In a robot's elbow, a motor drives a long tube through this gear. Distances run along the tube from the spacer that the gear sits against.

The tube is 30 mm across, with a 4 × 4 × 16 mm key centred at 13, sunk 2.5 mm, and a circlip at 23 that holds the gear. The motor's gear has 40 teeth of module 2, 20° pressure angle, 90 mm away, its teeth from 9 to 23. The tube must turn at 0.8 of the motor's speed, with 0.14 mm backlash.

Another gear turns beside it at a different speed. Its 47 mm bore surrounds the tube up to 3, and its screw heads, on a 62 mm circle, reach 8.

Worst torque is 12.5 N m in a brake stop, at up to 2,400 rpm, in grease. Make 300 a year.

A ratio of 0.8 and 90 mm between centres give 50 teeth of module 2, 104 mm over the tips. The rim is 14 mm wide, from 9 to 23, level with the motor's gear. Starting at 9 also keeps it 1 mm clear of the neighbour's screw heads.

A 44 mm hub bridges the distance to the spacer. It runs inside the neighbour's 47 mm bore with 1.5 mm to spare, and leaves 5 mm of steel over the keyway, so the core there can stay tough when the gear is case-hardened.

In a brake stop the key carries 12.5 / 0.015 = 830 N on about 18 mm², or 46 MPa. The keyway runs right through, so it can be broached. The material is 16MnCr5: turned, broached, hobbed and hardened, with the 30 mm bore ground and the teeth lapped with their mate.

The part in FreeCAD (millimetres):

```python
"""Tube gear. Its z runs the same way as the brief's distances, but the spacer's end, their zero, lies at z = 53."""

import math
import FreeCAD as App
import Part
from FreeCAD import Vector

LEAD = 0.5
BACKLASH = 0.07
PRESSURE_ANGLE = 20
KEY_WIDTH = 4  # DIN 6885 A
KEY_HUB_DEPTH = 1.8
B6906_BORE = 30
B6906_WIDTH = 9
GEAR_MODULE = 2
WRIST_GEAR_TEETH = 50
J5_PLANE = 62
FACE_WIDTH = 14
WRIST_GEAR_D = GEAR_MODULE * (WRIST_GEAR_TEETH + 2)
J4_BEARING_AT = 41
J4_CLIP = J4_BEARING_AT + B6906_WIDTH
GEAR_START = J4_CLIP + 3  # the gear sits against the spacer's far end
GEAR_END = J5_PLANE + FACE_WIDTH
HUB_D = 44
AXIS = Vector(0, 0, 1)


def polar(radius, angle, z):
    turn = math.radians(angle)
    return Vector(radius * math.cos(turn), radius * math.sin(turn), z)


def turned_blank():
    """A body of revolution from its half section, with a lead-in on each outer edge."""
    hub, rim, bore = HUB_D / 2, WRIST_GEAR_D / 2, B6906_BORE / 2
    section = [
        (hub - LEAD, GEAR_START),
        (hub, GEAR_START + LEAD),
        (hub, J5_PLANE),
        (rim - LEAD, J5_PLANE),
        (rim, J5_PLANE + LEAD),
        (rim, GEAR_END - LEAD),
        (rim - LEAD, GEAR_END),
        (bore + LEAD, GEAR_END),
        (bore, GEAR_END - LEAD),
        (bore, GEAR_START + LEAD),
        (bore + LEAD, GEAR_START),
    ]
    points = [Vector(r, 0, z) for r, z in section]
    profile = Part.Face(Part.makePolygon(points + points[:1]))
    blank = profile.revolve(Vector(0, 0, 0), AXIS, 360)
    # the seam lies in a gap, so that it splits no tooth
    return blank.rotated(Vector(0, 0, 0), AXIS, 180 / WRIST_GEAR_TEETH)


def half_gap(radius, pitch_radius, module, backlash):
    """Half the angle between two involute flanks, in radians."""
    involute = lambda angle: math.tan(angle) - angle
    base = pitch_radius * math.cos(math.radians(PRESSURE_ANGLE))
    return (math.pi * module / 2 + backlash) / (2 * pitch_radius) - involute(math.radians(PRESSURE_ANGLE)) + involute(math.acos(min(base / radius, 1)))


def tooth_gaps():
    """The gaps between involute teeth, each flank through three of its points; a tooth points to +x."""
    pitch = GEAR_MODULE * WRIST_GEAR_TEETH / 2
    root, tip = pitch - 1.25 * GEAR_MODULE, pitch + 1.1 * GEAR_MODULE
    radii = [root, root + 0.4 * (tip - root), tip]
    angles = [math.degrees(half_gap(r, pitch, GEAR_MODULE, BACKLASH)) for r in radii]
    left = [polar(r, a, J5_PLANE) for r, a in zip(radii, angles)]
    right = [polar(r, -a, J5_PLANE) for r, a in zip(radii, angles)]
    outline = Part.Wire([
        Part.Arc(left[0], left[1], left[2]).toShape(),
        Part.LineSegment(left[2], right[2]).toShape(),
        Part.Arc(right[2], right[1], right[0]).toShape(),
        Part.Arc(right[0], Vector(root, 0, J5_PLANE), left[0]).toShape(),
    ])
    gap = Part.Face(outline).extrude(Vector(0, 0, FACE_WIDTH))
    return [gap.rotated(Vector(0, 0, 0), AXIS, (k + 0.5) * 360 / WRIST_GEAR_TEETH) for k in range(WRIST_GEAR_TEETH)]


# broached in the hub, towards +x
keyway = Part.makeBox(
    B6906_BORE / 2 + KEY_HUB_DEPTH,
    KEY_WIDTH,
    GEAR_END - GEAR_START,
    Vector(0, -KEY_WIDTH / 2, GEAR_START),
)

result = turned_blank().cut(keyway).cut(tooth_gaps())
Part.show(result)
```
